We need the barrel of a spring balancer that relieves a robot's shoulder. Two compression springs inside push on a front plate with up to 7.4 kN, and the barrel passes that force to two trunnion bosses on which it rocks.

Measure along the barrel from the trunnion axis. The front plate's shoulder lies at +318 mm and the rear lid's at −186 mm. The plate and a screw ring at the rear each enter the barrel with a 273.6 mm spigot. The bosses are 59.8 mm across and sit opposite each other, square to the barrel, with outer faces 296 mm apart. A 224 mm piston slides inside without touching. The supports on either side stand 302 mm apart at the trunnions. The hall is dusty and splashed. Quantity: 200 a year.

The spigots call for a bore of 274 mm, which leaves 0.2 mm a side for assembly and 25 mm round the piston. A wall of 3 mm makes the outside 280 mm, so 11 mm remains to each support.

The load hardly matters to the wall: 7.4 kN over π × 277 × 3 = 2,610 mm² is about 3 MPa. The wall is chosen to weld soundly and to resist knocks. S355 does both, and welds to the plate, ring and bosses without special care.

Stock tube won't do: the nearest sizes are 273 and 323.9 mm outside, and its usual 1% on the diameter, 2.8 mm here, would swamp the spigots' clearance. So the barrel is rolled from 3 mm sheet, seam-welded and expanded to a bore of 274 ± 0.2 mm, which keeps 0.1 to 0.3 mm a side. The seam is ground flush inside at both ends and kept clear of the boss holes. The ends are faced square, 504 mm apart, and serve as shoulders. Two 60 mm holes, opposite each other and 186 mm from the rear end, take the bosses with 0.1 mm a side. Their bearing seats are bored after welding, so these holes need no fine tolerance. The barrel is painted once it is welded.

The part in CadQuery (millimetres):

```python
"""Can tube."""

import cadquery as cq

CAN_D, CAN_WALL, CAN_REAR, CAN_FRONT = 280, 3, -186, 318
BOSS_D = 60

tube = (
    cq.Workplane(cq.Plane(origin=(0, 0, CAN_REAR), xDir=(0, -1, 0), normal=(0, 0, 1)))
    .circle(CAN_D / 2)
    .circle(CAN_D / 2 - CAN_WALL)
    .extrude(CAN_FRONT - CAN_REAR)
)
can_holes = cq.Workplane("YZ").circle(BOSS_D / 2).extrude(CAN_D / 2 + 1, both=True)

result = tube.cut(can_holes)
```
